This is the watertight body of a sewer crawler that works under 10 m of water; 150 are needed a year. Measured from the centre of the middle axle (x across, y forward, z up), axles lie at y = -186, 0 and 186, their inner bearings (30 x 7 mm) sit 44 to 51 mm out, 8 mm idler pins stand between them every 46.5 mm, and gears of 25 mm radius run from 50 mm outward under side covers that seat at x = ±55. A lid closes the top at z = 39, two motors of 42 x 131 mm lie at x = ±21.5 behind y = -56, a camera head 68 mm wide folds down to z = 36.8 between the front wheels, and a cable hinge on the rear face at y = -230 pulls with up to 1,000 N. Inside, the bulkhead that carries the motors stands on the floor at z = -26 from y = -56 to -30.5, with a rib that runs on to y = -12, and two posts for the main board stand at y = -192. Ahead of them a converter of 58 x 61 mm, centred at y = 52, and a brake resistor are screwed to the floor at z = -29.

Bearing bores, pin holes and sealing faces must all agree, so one block of 6061-T6 is milled to 485 x 110 x 78 mm and anodised. A casting would need the same machining and could leak through pores.

The bay is 86 mm wide, which leaves 0.5 mm beside the motors. Its corners have an 11 mm radius, so a stout cutter can reach the floor, 65 mm down under the motors and 68 mm down at the front. The side walls are 12 mm thick, and 6.9 mm remain behind the gear pockets.

Ahead of y = 100 the body splits into two arms 80 mm apart, giving the folding head 6 mm on each side. The front bearing seats are blind and leave 2.5 mm of metal, so no water gets in there. The rear wall is 14 mm thick where the hinge pulls.

The model, in FreeCAD:

```python
"""Hull."""

import math
import FreeCAD as App
import Part
from FreeCAD import Vector

THREADS = {2: (0.4, 2.4, 4.4), 2.5: (0.45, 2.9, 5), 3: (0.5, 3.4, 6), 4: (0.7, 4.5, 8), 5: (0.8, 5.5, 10), 6: (1, 6.6, 11), 8: (1.25, 9, 15)}
LEAD = 0.5  # lead-in chamfer
DOWEL_D, DOWEL_L, PRESS = 4, 10, 0.02  # a seat is bored or reamed PRESS under
AXLE_Z, AXLE_PITCH = 110, 186
AXLES = (-AXLE_PITCH, 0, AXLE_PITCH)
HULL_W, HULL_H, HULL_REAR, HULL_FRONT = 110, 78, -230, 100
FORK_GAP, FORK_R = 80, 11  # between the two arms that carry the front axles
PRONG_END, PRONG_R = 255, 15
BAY_W, BAY_REAR, BAY_FRONT, BAY_R = 86, -216, 88, 11
MOTOR_FLOOR, FRONT_FLOOR, FRONT_BAY = -26, -29, -29
STOP_W, STOP_L, STOP_H, TONGUE_W = 16, 8, 5, 20  # block that the bulkhead's rib butts against, on a tongue of the motor floor
CASE_R = 25.5
CASE_FLOOR = 49.9
COVER_SCREW_R = 33.5
COVER_SCREWS = [(y, s * COVER_SCREW_R) for y in (-139.5, -46.5, 46.5, 139.5) for s in (-1, 1)] + [(y, s * 20) for y in (-AXLE_PITCH - 27, AXLE_PITCH + 27) for s in (-1, 1)]
INNER_BEARING, INNER_AT = (17, 30, 7, 21.2), 44  # 6903: bore, outside, width, inner ring
RELIEF_D, RELIEF_AT = 26, 42.5
MODULE = 1.5
TEETH = 31
IDLERS = [k * MODULE * TEETH for k in (-3, -2, -1, 1, 2, 3)]
IDLER_PIN = (8, 18)
IDLER_PIN_AT = 45
BULKHEAD_SCREW_X = 39
BULKHEAD_SCREW_Y = -42
RIB_END = -12
RIB_SCREW_Y = -18
BULKHEAD_DOWELS = [(0, y) for y in (-51, -25)]  # in the floor; a groove under bulkhead and rib slides along them, so both pinions stand true across the hull
BULKHEAD_SCREWS = [(s * BULKHEAD_SCREW_X, BULKHEAD_SCREW_Y) for s in (-1, 1)]
BOARD_POSTS = [(s * 35, -192) for s in (-1, 1)]
CONVERTER_Y = 52
CONVERTER_SCREWS = [(x, y) for x in (-24.1, 24.1) for y in (-25.4, 25.4)]
BRAKE_AT = (-5, 9)
DECK_SCREWS = [(s * 50.5, y) for s in (-1, 1) for y in (-187, -75, 37, 90)]
NOTCH_SCREWS = [(x, -225) for x in (-40, 0, 40)]
DECK_DOWELS = [(-50.5, -115), (50.5, -10)]
TAIL_Z = 116
SEAT_SCREWS = [(x, z) for x in (-19, 19) for z in (-13, 13)]
SEAT_DOWELS = [(0, -13), (0, 13)]
SEAT_WIRE = (16, 9)


def face_at(origin, out):
    """A work plane whose normal points out of the material."""
    z = Vector(*out)
    x = Vector(0, 1, 0) if out[0] else Vector(1, 0, 0)
    return App.Placement(Vector(*origin), App.Rotation(x, z.cross(x), z, "ZXY"))


Z = (0, 0, 1)
NY = (0, -1, 0)


def holes(plane, points, steps, lead=0.0, point=False):
    """Stepped holes, (diameter, depth) from the mouth inward, with a chamfered mouth and a drill's point if asked for."""
    outline, top = [(0, 0), *([(steps[0][0] + 2 * lead, 0)] if lead else [])], lead
    for d, depth in steps:
        outline += [(d, -top), (d, -depth)]
        top = depth
    outline.append((0, -top - point * steps[-1][0] / 2 * math.tan(math.radians(20))))
    corners = [Vector(d / 2, 0, z) for d, z in outline]
    section = Part.Face(Part.makePolygon(corners + corners[:1]))
    cutter = section.revolve(Vector(0, 0, 0), Vector(0, 0, 1), 360)
    return [cutter.transformed((plane * App.Placement(Vector(x, y, 0), App.Rotation())).toMatrix()) for x, y in points]


def tap_drill(m):
    return round(m - THREADS[m][0], 2)


def tapped(plane, points, m, depth):
    return holes(plane, points, [(m, depth), (tap_drill(m), depth + 2 * THREADS[m][0])], point=True)


def clearance(plane, points, m, depth):
    return holes(plane, points, [(THREADS[m][1], depth)])


def dowelled(plane, points, d=DOWEL_D, depth=DOWEL_L / 2):
    """Reamed tight where the dowel stays."""
    return holes(plane, points, [(d - PRESS, depth), (d - 0.2, depth + 0.6)], lead=0.3, point=True)


def belt_round(*discs):
    """The outline that a belt takes round discs (x, y, r), which are given counter-clockwise. A disc of no radius is a sharp corner."""
    touches = []
    for (x0, y0, r0), (x1, y1, r1) in zip(discs, discs[1:] + discs[:1]):
        touches.append(math.atan2(y1 - y0, x1 - x0) - math.acos((r0 - r1) / math.hypot(x1 - x0, y1 - y0)))

    def rim(disc, a):
        return Vector(disc[0] + disc[2] * math.cos(a), disc[1] + disc[2] * math.sin(a), 0)

    edges = []
    for k, disc in enumerate(discs):
        a, b = touches[k - 1], touches[k]
        if disc[2]:
            edges.append(Part.Arc(rim(disc, a), rim(disc, a + (b - a) % math.tau / 2), rim(disc, b)).toShape())
        edges.append(Part.LineSegment(rim(disc, b), rim(discs[(k + 1) % len(discs)], b)).toShape())
    return Part.Face(Part.Wire(edges))


def rounded(x0, x1, y0, y1, r):
    """A rectangle between those sides with round corners; a slot where r is half its width."""
    if abs(2 * r - (y1 - y0)) < 1e-6:
        return belt_round((x0 + r, (y0 + y1) / 2, r), (x1 - r, (y0 + y1) / 2, r))
    return belt_round((x0 + r, y0 + r, r), (x1 - r, y0 + r, r), (x1 - r, y1 - r, r), (x0 + r, y1 - r, r))


def raised(plane, face, height):
    return face.extrude(Vector(0, 0, height)).transformed(plane.toMatrix())


def pocket(plane, face, depth):
    return raised(plane, face, -depth)


def bay_line():
    return rounded(-BAY_W / 2, BAY_W / 2, BAY_REAR, BAY_FRONT, BAY_R)


top, rear = face_at((0, 0, HULL_H / 2), Z), face_at((0, HULL_REAR, TAIL_Z - AXLE_Z), NY)
motor_floor, front_floor = face_at((0, 0, MOTOR_FLOOR), Z), face_at((0, CONVERTER_Y, FRONT_FLOOR), Z)

profile = belt_round(
    (HULL_REAR, -HULL_H / 2, 0),
    (AXLE_PITCH, 0, HULL_H / 2),
    (PRONG_END - PRONG_R, HULL_H / 2 - PRONG_R, PRONG_R),
    (HULL_REAR, HULL_H / 2, 0),
)
hull = raised(face_at((-HULL_W / 2, 0, 0), (1, 0, 0)), profile, HULL_W)
hull = hull.cut(pocket(top, rounded(-FORK_GAP / 2, FORK_GAP / 2, HULL_FRONT, 2 * AXLE_PITCH, FORK_R), HULL_H))
hull = hull.cut(pocket(top, bay_line(), HULL_H / 2 - MOTOR_FLOOR))
for left, right, start in ((-BAY_W, -TONGUE_W, FRONT_BAY), (TONGUE_W, BAY_W, FRONT_BAY), (-BAY_W, BAY_W, RIB_END + STOP_L + 2)):
    hull = hull.cut(pocket(motor_floor, rounded(left / 2, right / 2, start, BAY_FRONT, BAY_R), MOTOR_FLOOR - FRONT_FLOOR))
hull = hull.fuse(raised(motor_floor, rounded(-STOP_W / 2, STOP_W / 2, RIB_END, RIB_END + STOP_L, 2), STOP_H))
hull = hull.removeSplitter()

cutters = []
for side in (-1, 1):
    wall, floor = face_at((side * HULL_W / 2, 0, 0), (side, 0, 0)), face_at((side * CASE_FLOOR, 0, 0), (side, 0, 0))
    case_line = rounded(-AXLE_PITCH - CASE_R, AXLE_PITCH + CASE_R, -CASE_R, CASE_R, CASE_R)
    hull = hull.cut(pocket(wall, case_line, HULL_W / 2 - CASE_FLOOR))
    cutters += holes(floor, [(y, 0) for y in AXLES], [(INNER_BEARING[1] - PRESS, CASE_FLOOR - INNER_AT), (RELIEF_D, CASE_FLOOR - RELIEF_AT)], LEAD)
    cutters += holes(floor, [(y, 0) for y in IDLERS], [(IDLER_PIN[0] - PRESS, CASE_FLOOR - IDLER_PIN_AT)], 0.3)
    cutters += tapped(wall, COVER_SCREWS, 4, 7.5)
cutters += tapped(top, DECK_SCREWS + NOTCH_SCREWS, 4, 9.5)
cutters += dowelled(top, DECK_DOWELS)
cutters += tapped(motor_floor, [*BULKHEAD_SCREWS, (0, RIB_SCREW_Y)], 4, 8.5)
cutters += dowelled(motor_floor, BULKHEAD_DOWELS)
cutters += tapped(motor_floor, BOARD_POSTS, 3, 7)
cutters += tapped(front_floor, CONVERTER_SCREWS, 3, 6)
cutters += tapped(face_at((0, 0, FRONT_FLOOR), Z), [BRAKE_AT], 3, 6)
cutters += clearance(rear, SEAT_SCREWS, 5, BAY_REAR - HULL_REAR)
cutters += holes(rear, [(SEAT_WIRE[0], 0)], [(SEAT_WIRE[1], BAY_REAR - HULL_REAR)])
cutters += dowelled(rear, SEAT_DOWELS)

result = hull.cut(cutters)
Part.show(result)
```
